The turning end of a closed motor, which carries the customer's load. Heights run from its joint with the steel sleeve, positive toward the load.
- Load face at 9.2: four M2.5 screws on a 16 mm circle, a 10 mm boss 1.2 high, and two opposed 2 mm dowels on the same circle, midway between screws.
- Sleeve: 29 mm outside, 26.7 bore.
- Fourteen magnets, 4.4 wide, from radius 11.8 to 13.3, glued in the sleeve below −2.4. They need even spacing while the glue sets.
- Shaft: 4.02 mm, end at 6.55, with a flat 1.6 from the axis centred at 4.6.
- A spring 5.6 across presses up at −1.2.
- The fixed winding, within 23 mm diameter, reaches 0.
- 150 mN m; 14 N sideways at the load face.
- It must allow balancing.
- Black, 10,000 a year.

Shaft bore and sleeve seat must share one axis, or the air gap varies. I turn both in one chucking from 6061-T6 bar, then mill, drill and anodise black.

The sleeve presses onto a 26.75 mm spigot, 0.05 mm over its bore. Below it stand fourteen teeth, 5 mm long, with pockets 0.1 mm wider than a magnet and lead-ins at the tips. They are 0.2 mm smaller than the sleeve's bore, so they also guide it on. Inside, a 24 mm recess, 1.8 mm deep above the joint, clears the winding.

A 7 mm hub reaches down to the spring. Its 4 mm reamed bore grips the shaft by 0.02 mm, and an M2 thread from the side takes a set screw onto the flat. The bore stops 1.15 mm under the load register, so the face stays closed.

The register is 1.5 mm deep for the 1.2 mm boss. A shallow radial hole in the rim balances the rotor, drilled to suit each one.

The model, in build123d:

```python
"""Rotor cap."""

from build123d import *

BODY_D = 29
BODY_L = 40
END_CHAMFER = 1.8
BASE_H = 10.8
RUNNING_GAP = 0.4
SLEEVE_L = 19.6
SLEEVE_Z = BASE_H + RUNNING_GAP
SEAM_Z = SLEEVE_Z + SLEEVE_L
CAP_H = BODY_L - SEAM_Z
LEAD_IN = 0.3
SPRING_FITTED = 0.6
TUBE_H = 29
MOUNT_TURN = 45
STATOR_D = 23
STACK_Z = 12.5
POLES = 14
AIR_GAP = 0.3
MAGNET_W, MAGNET_T, MAGNET_L = 4.4, 1.5, 16
MAGNET_R = STATOR_D / 2 + AIR_GAP
MAGNET_Z = STACK_Z - 0.1  # centred on the stack
MAGNET_GLUE = 0.05
SLEEVE_BORE = 2 * (MAGNET_R + MAGNET_T + MAGNET_GLUE)
SPIGOT_D = SLEEVE_BORE + 0.05  # press fit
SPIGOT_L = SEAM_Z - MAGNET_Z - MAGNET_L
SPACER_H = 5  # teeth that space the magnets and keep their free ends within 0.3
SPACER_D = SLEEVE_BORE - 0.2  # the teeth lead the sleeve onto the spigot
POCKET_W = MAGNET_W + 0.1
RECESS_D, RECESS_H = 24, 1.8  # room for the end turns
HUB_D = 7
HUB_Z = TUBE_H + SPRING_FITTED
HUB_BORE = 4  # reamed H7
HUB_DEPTH = 7.75
HUB_PILOT_D, HUB_PILOT_L = 3.8, 0.5  # left under the reamer
LOAD_THREAD, LOAD_CIRCLE, LOAD_HOLES, LOAD_DEPTH = 2.5, 16, 4, 4
LOAD_DRILL = 2.05
LOAD_DRILL_DEPTH = 5.4
REGISTER_D, REGISTER_DEPTH = 10, 1.5  # 10 H7, centres the load
DOWEL_D, DOWEL_DEPTH, DOWEL_HOLES, DOWEL_TURN = 2, 3, 2, 90  # 2 H7 on the threads' circle, clock the load; opposite each other for balance
DOWEL_DRILL, DOWEL_DRILL_DEPTH = 1.85, 3.5
RADIAL_Z = SEAM_Z + CAP_H / 2
RADIAL_D = 2.1
SET_THREAD = 2
SET_THREAD_R = 6.5  # the thread starts here
BALANCE_TURN = 50  # from the set screw
BALANCE_DEPTH = 1.5  # each rotor is drilled where and as deep as its own unbalance asks
ON_FLOOR = (Align.CENTER, Align.CENTER, Align.MIN)


def cap_profile():
    """Half section of the cap as (radius, height over the seam), from the middle of its register outward and round."""
    rim, spigot, spacer, register, tip = BODY_D / 2, SPIGOT_D / 2, SPACER_D / 2, REGISTER_D / 2, -SPIGOT_L - SPACER_H
    nose = HUB_Z - SEAM_Z
    bottom = nose + HUB_DEPTH
    return [
        (0, CAP_H - REGISTER_DEPTH), (register, CAP_H - REGISTER_DEPTH), (register, CAP_H - LEAD_IN), (register + LEAD_IN, CAP_H),
        (rim - END_CHAMFER, CAP_H), (rim, CAP_H - END_CHAMFER), (rim, 0), (spigot, 0), (spigot, -SPIGOT_L), (spacer, -SPIGOT_L - 2 * LEAD_IN),
        (spacer, tip + LEAD_IN), (spacer - LEAD_IN, tip), (RECESS_D / 2, tip), (RECESS_D / 2, RECESS_H),
        (HUB_D / 2, RECESS_H), (HUB_D / 2, nose), (HUB_BORE / 2 + LEAD_IN, nose), (HUB_BORE / 2, nose + LEAD_IN),
        (HUB_BORE / 2, bottom - HUB_PILOT_L), (HUB_PILOT_D / 2, bottom - HUB_PILOT_L), (HUB_PILOT_D / 2, bottom), (0, bottom),
    ]


side = [(POCKET_W / 2, -SPIGOT_L), (POCKET_W / 2, LEAD_IN - SPIGOT_L - SPACER_H), (POCKET_W / 2 + LEAD_IN, -SPIGOT_L - SPACER_H)]
with BuildPart() as cap:
    with BuildSketch(Plane.XZ):
        Polygon(*cap_profile(), align=None)
    revolve(axis=Axis.Z)
    # Pockets for the magnets, with lead-ins
    with BuildSketch(*[Plane.YZ.rotated((0, 0, k * 360 / POLES)).offset(RECESS_D / 2) for k in range(POLES)]):
        Polygon(*[(-y, z) for y, z in side], *side[::-1], align=None)
    extrude(amount=MAGNET_T, both=True, mode=Mode.SUBTRACT)
    # Threads for the load
    with Locations((0, 0, CAP_H)), PolarLocations(LOAD_CIRCLE / 2, LOAD_HOLES, MOUNT_TURN):
        Hole(LOAD_THREAD / 2, LOAD_DEPTH)
        Hole(LOAD_DRILL / 2, LOAD_DRILL_DEPTH)
    # Dowel holes for the load
    with Locations((0, 0, CAP_H)), PolarLocations(LOAD_CIRCLE / 2, DOWEL_HOLES, DOWEL_TURN):
        CounterSinkHole(DOWEL_D / 2, DOWEL_D / 2 + LEAD_IN, DOWEL_DEPTH, 90)
        Hole(DOWEL_DRILL / 2, DOWEL_DRILL_DEPTH)
    # Set screw's thread, and the way to it
    radial = Plane.YZ.shift_origin((0, 0, RADIAL_Z - SEAM_Z))
    with Locations(radial):
        Cylinder(SET_THREAD / 2, SET_THREAD_R, align=ON_FLOOR, mode=Mode.SUBTRACT)
    with Locations(radial.offset(SET_THREAD_R)):
        Cylinder(RADIAL_D / 2, BODY_D / 2, align=ON_FLOOR, mode=Mode.SUBTRACT)
    # Balancing hole
    with Locations(Rot(0, 0, BALANCE_TURN) * radial.offset(BODY_D / 2 - BALANCE_DEPTH).location):
        Cylinder(RADIAL_D / 2, BODY_D / 2, align=ON_FLOOR, mode=Mode.SUBTRACT)

result = cap.part
```
